In a small air actuator, the pinion's teeth push each piston's rack outward against the cylinder wall. A pad behind the rack must carry that thrust and slide.
- Cylinder: anodised aluminium, 63 mm bore, greased.
- Rack: its flat back lies 27.5 mm from the bore's axis and is at least 26 mm wide. A pocket of 13 × 22 mm with 3 mm corners, long side along the travel, is sunk 9.5 mm into it. Its sides lean in by 3.5°.
- The pocket's centre moves from 12 mm on one side of the pinion's axis to 9.2 mm on the other. The pad should stay behind the meshing teeth all the way.
- Thrust at 8 bar: the teeth push the rack outward with 2,494 N × tan 20° = 908 N. They also act 13.5 mm off the piston's axis, which tips the rack onto the pad as the valve closes. The worst case is at the open end, where the piston's guide band is 57.7 mm from the pinion's axis and 48.5 mm from the pad's middle: (908 × 57.7 + 2,494 × 13.5) / 48.5 = 1,774 N, or 1.8 kN.
- Sliding distance: 180,000 cycles of 2 × 21.2 mm, or 7.6 km in ten years.
- Surroundings: -10 to 50 °C.
- Each actuator takes two, so 12,000 are needed a year.

The pad has to slide 7.6 km on anodised aluminium without scoring it, so it is nylon, PA6, injection moulded.

Its back is curved to a radius of 31.45 mm, 0.05 mm less than the bore's, so it bears over its whole width instead of on two edges. The footprint is 24 × 26 mm. The thrust then makes 1,774 / (24 × 26) = 2.8 MPa on average. The 26 mm also reaches past the pinion's axis at both ends of travel, by 1 mm when shut and 3.8 mm when open, so the rack isn't pushed back beyond the pad's edge.

A plug, 2.5 mm deep, sits in the rack's pocket and carries the pad along; no screw or glue is needed, since the bore holds it in. The plug is hollow with walls of about 2 mm. Solid, it would make the middle some 6.5 mm thick, and the curved face could sink there.

The plug measures 12.6 × 21.6 mm at the rack's back, which leaves about 0.2 mm a side. It leans in by only 3°, so if it were as large as the pocket's mouth, it would jam 0.36 mm before the pad lay flat on the rack, and the bore leaves only 0.05 mm. The pad can shift along the rack by its 0.2 mm of play, and then still reaches 0.8 mm past the pinion's axis when shut.

The part in build123d (millimetres):

```python
"""Rack pad."""

from build123d import *

X = Vector(1, 0, 0)
Y = Vector(0, 1, 0)
CUT = Mode.SUBTRACT
CYLINDER_D = 63
RACK_L = 53.5
RACK_BACK = 27.5
RACK_POCKET = (13, 22)
PAD_SIZE, PAD_PLUG = (24, 26), 2.5
PLUG_PLAY = 0.2  # a side, at the pocket's mouth
PLUG_SIZE = [width - 2 * PLUG_PLAY for width in RACK_POCKET]


def across(x, y=0, z=0):
    return Plane((x, y, z), Y, X)


def edges_at(builder, axis, value):
    """The edges that lie in one plane square to an axis."""
    along = lambda p: abs(p.dot(axis) - value) < 1e-4
    return builder.edges().filter_by(lambda e: all(along(e @ t) for t in (0, 0.3, 0.6)))


with BuildPart() as part:
    with BuildSketch(across(RACK_BACK)):
        RectangleRounded(*PAD_SIZE, 2)
    extrude(amount=CYLINDER_D / 2 - RACK_BACK, taper=2)
    Cylinder(CYLINDER_D / 2 - 0.05, RACK_L, rotation=(0, 0, 180), mode=Mode.INTERSECT)
    with BuildSketch(across(RACK_BACK)):  # a hollow plug sits in the rack's pocket
        RectangleRounded(*PLUG_SIZE, 3)
    extrude(amount=-PAD_PLUG, taper=3)
    with BuildSketch(across(RACK_BACK - PAD_PLUG)):
        RectangleRounded(PLUG_SIZE[0] - 4, PLUG_SIZE[1] - 4, 1.5)
    extrude(amount=PAD_PLUG + 0.5, taper=2, mode=CUT)
    fillet(edges_at(part, X, RACK_BACK + 0.5), 0.6)

result = part.part
```
